A gear motor has to be fixed to the gear case of a prosthetic hook, over a clutch. You design what goes between.

z = 0 is the case's face, on the clutch's axis. The clutch's ring normally stands still, but turns when the wearer frees the grip. Its rim, 21.4 mm across, lies 0.1 mm under z = 0 and must not come out; its neck, 17.96 mm across, reaches up to z = 1.5 and needs guiding. A coupling, 16.4 mm across, spins inside up to z = 4.6. The motor is 20 mm across and its face must sit at z = 6.6. It has a 6.96 mm boss, 1.6 mm high, and M2 threads 6 mm to each side of the axis. It stalls at 0.95 N m.

The case has three M2 threads, 6 mm deep and 120° apart on a 12.4 mm radius, one of them 10° off the line of the motor's threads. The frame round it has a 28.8 mm hole. Twenty a year.

Every neighbour is round and on one axis, so this is a turned cup in 7075: 28.5 mm outside, 6.6 high. Boring the recess and the motor's hole in one chucking keeps the shafts in line.

The recess is 18 mm across and does two jobs. Its wall guides the ring's neck with 0.04 mm of play, and the face around it covers the rim, so the ring cannot lift. Plain aluminium is enough as a bearing, because the ring turns only at a release.

The recess is 4.8 mm deep, 0.2 mm above the coupling. That leaves a 1.8 mm web for the motor, with a 7 mm hole for its boss. The motor's two screws come from inside and are countersunk, as heads would hit the coupling. At stall they see 950/12 = 79 N each.

Three M2 screws on the 12.4 mm radius hold the cup to the case. Their 3.8 mm heads clear the motor by 0.5 mm.

The model, in build123d:

```python
"""Motor mount."""

import math
from build123d import *

LEAD_IN = 0.3
CLEAR = {2: 2.2, 2.5: 2.7, 3: 3.2}
MOUNT_D, MOUNT_TOP, MOUNT_R, MOUNT_ANGLE, MOTOR_SCREWS = 28.5, 6.6, 12.4, 40, [(0, -6), (0, 6)]
RING_NECK_D = 18
CUT = Mode.SUBTRACT
PLANES = {"X": (Plane.YZ, 1), "Y": (Plane.XZ, -1), "Z": (Plane.XY, 1)}


def polar(r, angle):
    return r * math.cos(math.radians(angle)), r * math.sin(math.radians(angle))


def around(r, count, start=0):
    return [polar(r, start + 360 * k / count) for k in range(count)]


def on(axis, spot, level, way=1):
    """A place at that level of an axis, with its z along the axis (way = 1) or against it. Spots are (y, z), (x, z) or (x, y)."""
    plane, sign = PLANES[axis]
    return plane.location * Pos(*spot, sign * level) * Rot(0 if sign * way > 0 else 180, 0, 0)


def outline(*corners):
    """A polygon; a corner's third number rounds it."""
    with BuildSketch(mode=Mode.PRIVATE) as sketch:
        points = [c[:2] for c in corners]
        turn = sum(a[0] * b[1] - a[1] * b[0] for a, b in zip(points, points[1:] + points[:1]))
        Polygon(*(points if turn > 0 else points[::-1]), align=None)
        for corner in corners:
            if len(corner) > 2:
                fillet(sketch.vertices().sort_by_distance((*corner[:2], 0))[0], corner[2])
    return sketch.sketch


def broken(profile):
    """A turned profile (diameter, z, chamfer) as points (radius, z)."""
    points, corners = [], [Vector(p[0] / 2, p[1]) for p in profile]
    for k, (p, corner) in enumerate(zip(profile, corners)):
        near = (corners[k - 1], corners[(k + 1) % len(corners)])
        points += [corner + (other - corner).normalized() * p[2] for other in near] if len(p) > 2 else [corner]
    return [(p.X, p.Y) for p in points]


def turned(profile, places=(Location(),), mode=Mode.ADD):
    half = Plane.XZ * outline(*broken(profile))
    for place in places:
        revolve(place * half, Axis.Z.located(place), mode=mode)


def rod(d, a, b, spots=((0, 0),), axis="Z", mode=Mode.ADD, at=Location()):
    with Locations(*[at * on(axis, spot, (a + b) / 2) for spot in spots]):
        Cylinder(d / 2, abs(b - a), mode=mode)


def hole(d, a, b, spots=((0, 0),), axis="Z", at=Location()):
    rod(d, a, b, spots, axis, CUT, at)


def seat(d, mouth, end, spots=((0, 0),), axis="Z", at=Location(), lead=LEAD_IN):
    """A bore with a lead-in at its mouth."""
    deep = -abs(end - mouth)
    turned([(0, 0), (d + 2 * lead, 0), (d, -lead), (d, deep), (0, deep)], [at * on(axis, s, mouth, 1 if mouth > end else -1) for s in spots], CUT)


def sunk(size, mouth, end, spots=((0, 0),), axis="Z", at=Location(), above=0):
    """A clearance hole with the countersink of ISO 10642, cleared for so far above the head."""
    head = round(2.24 * size + 0.04, 1)
    seat(CLEAR[size], mouth, end, spots, axis, at, (head - CLEAR[size]) / 2)
    if above:
        hole(head, mouth, mouth + math.copysign(above, mouth - end), spots, axis, at)


MOTOR_MOUNT = [(RING_NECK_D, 0, 0.2), (MOUNT_D, 0, 0.2), (MOUNT_D, MOUNT_TOP, LEAD_IN), (7, MOUNT_TOP, LEAD_IN), (7, 4.8), (RING_NECK_D, 4.8)]
MOUNT_SCREWS = around(MOUNT_R, 3, MOUNT_ANGLE)

with BuildPart() as part:
    turned(MOTOR_MOUNT)
    hole(CLEAR[2], 0, MOUNT_TOP, MOUNT_SCREWS)
    sunk(2, MOTOR_MOUNT[-1][1], MOUNT_TOP, MOTOR_SCREWS)

result = part.part
```
